- One of two blades of a rotor that turns anticlockwise seen from above, at up to 6,400 rpm.
- Datum: the rotor axis, and the top face of the hub's plate.
- Pivot: an upright post, 2.9 mm in diameter, 6.5 mm from the axis. The gap between hub plate and cap is 2.6 mm. The blade must swing freely past 90° each way, beside a central collar of 2.7 mm radius.
- Lift wanted: 0.18 N at full speed.
- Below: the arm's roof, 3.8 mm under the datum face; the pod's roof, 2.8 mm under it, out to 9.5 mm from the axis.
- Outside: seen from above, the fuselage comes within 60.9 mm of the axis.
- Blades hit furniture and fingers; edges must be blunt.
- 400,000 a year, alike enough to run in balance.

Blades that hit things should bend and not shatter, hence PP. Moulding also repeats the mass from blade to blade.

The tip ends at 60.5 mm, close to the limit, because a larger disc needs less power for the same lift. Pitch falls from 19° at the root to 13° at the tip, where the air is met faster. The chord is widest, nearly 15 mm, about 25 mm out. The section is cambered by 5 %, 0.95 mm thick in the middle and a blunt 0.7 mm at the edges. The lowest trailing edge still clears the arm by 1.4 mm.

The eye is 5.6 mm across and 2.5 mm thick, with a 3.1 mm hole, so it swings on the post and spinning pulls the blade straight. At 0.5 g, with its centre of mass 30 mm out, the blade pulls with 0.0005 x 670² x 0.030 = 7 N. The eye's two sides give 6.25 mm², so the stress is about 1 MPa.

CAD program (build123d, mm):

```python
"""Blade B. The origin is on the pivot's axis, 17.8 below the top face of the hub's plate; the rotor axis is at x = -6.5."""

from functools import cache
from math import acos, atan2, cos, hypot, radians, sin, tan
from build123d import *

DRAFT = tan(radians(0.6))
ROTOR_R = 60.5
PIVOT_R = 6.5
HUB_POST = 2.9
HUB_Z = (16.9, 17.8, 20.4, 21.2)  # plate, blade eye and cap
EYE_OUT, BLADE_PLAY, BLADE_T, BLADE_EDGE, CAMBER = 5.6, 0.2, 0.95, 0.7, 0.05
BLADE = [  # radius, leading edge, trailing edge, pitch angle
    (11.5, 2.2, 3.6, 19), (12.6, 2.7, 6.4, 19), (14.5, 3.4, 8.3, 19), (17.5, 4.4, 8.9, 19), (21, 5.3, 8.7, 18.5), (25, 5.8, 8.3, 18),
    (31, 5.3, 7.7, 17), (39, 4.5, 7, 16), (47, 3.8, 6.2, 15), (54, 3.1, 5.5, 14), (ROTOR_R - 3.5, 2.8, 5.2, 13.5), (ROTOR_R - 1.5, 2.1, 4.5, 13), (ROTOR_R, 0.5, 2.9, 13)]


def belt(wheels, z=0, on=Plane.XY):
    """A face like a belt laid anticlockwise round wheels (x, y, r); r is 0 at a sharp corner and negative in a hollow one."""
    spans, edges = [], []
    for (x0, y0, r0), (x1, y1, r1) in zip(wheels, wheels[1:] + wheels[:1]):
        a = atan2(y1 - y0, x1 - x0) - acos((r0 - r1) / hypot(x1 - x0, y1 - y0))
        spans.append((Vector(x0 + r0 * cos(a), y0 + r0 * sin(a), z), Vector(x1 + r1 * cos(a), y1 + r1 * sin(a), z)))
    for (a, b), (c, _) in zip(spans, spans[1:] + spans[:1]):
        edges.append(Edge.make_line(a, b))
        if (c - b).length > 1e-6:
            edges.append(Edge.make_tangent_arc(b, b - a, c))
    return on * Face(Wire(edges))


def boss(places, d, root, tip, mode=Mode.ADD, draft=DRAFT, on=Plane.XY):
    """Round bosses or cored holes of diameter d at the tip, which widen to the root."""
    way, high = on.z_dir * (1 if tip > root else -1), abs(tip - root)
    seats = [Plane(on.from_local_coords((x, y, root)), x_dir=on.x_dir, z_dir=way) for x, y in places]
    add([Solid.make_cone(d / 2 + draft * high, d / 2, high, s) if draft else Solid.make_cylinder(d / 2, high, s) for s in seats], mode=mode)


def hole(places, d, z0, z1, on=Plane.XY):
    boss(places, d, z0, z1, Mode.SUBTRACT, 0, on)


def blade_line(row):
    """Leading edge, middle and trailing edge of a blade's section, from its pivot."""
    r, lead, trail, pitch = row
    z, slope = (HUB_Z[1] + HUB_Z[2]) / 2, tan(radians(pitch))
    return [Vector(r - PIVOT_R, y, z - y * slope + lift) for y, lift in ((-lead, -0.3), ((trail - lead) / 2, CAMBER * (lead + trail) - 0.3), (trail, -0.3))]


@cache
def blade():
    """The clockwise blade."""
    low, high, sections = HUB_Z[1] + 0.05, HUB_Z[2] - 0.05, []
    for row in BLADE:
        top, bottom = ([p + Vector(0, 0, way * t / 2) for p, t in zip(blade_line(row), (BLADE_EDGE, BLADE_T, BLADE_EDGE))] for way in (1, -1))
        sections.append(Face(Wire([Edge.make_three_point_arc(*top), Edge.make_line(top[2], bottom[2]), Edge.make_three_point_arc(*bottom[::-1]), Edge.make_line(bottom[0], top[0])])))
    with BuildPart() as one:
        loft(sections)
        with BuildPart():
            extrude(belt([(0, 0, EYE_OUT / 2), (9.5, 0, 0.8)], low), amount=high - low, dir=(0, 0, 1))
            hole([(0, 0)], HUB_POST + BLADE_PLAY, low, high)
    return one.part


part = blade()
hand = -1

with BuildPart() as piece:
    add(part if hand > 0 else part.mirror(Plane.XZ))

result = piece.part
```
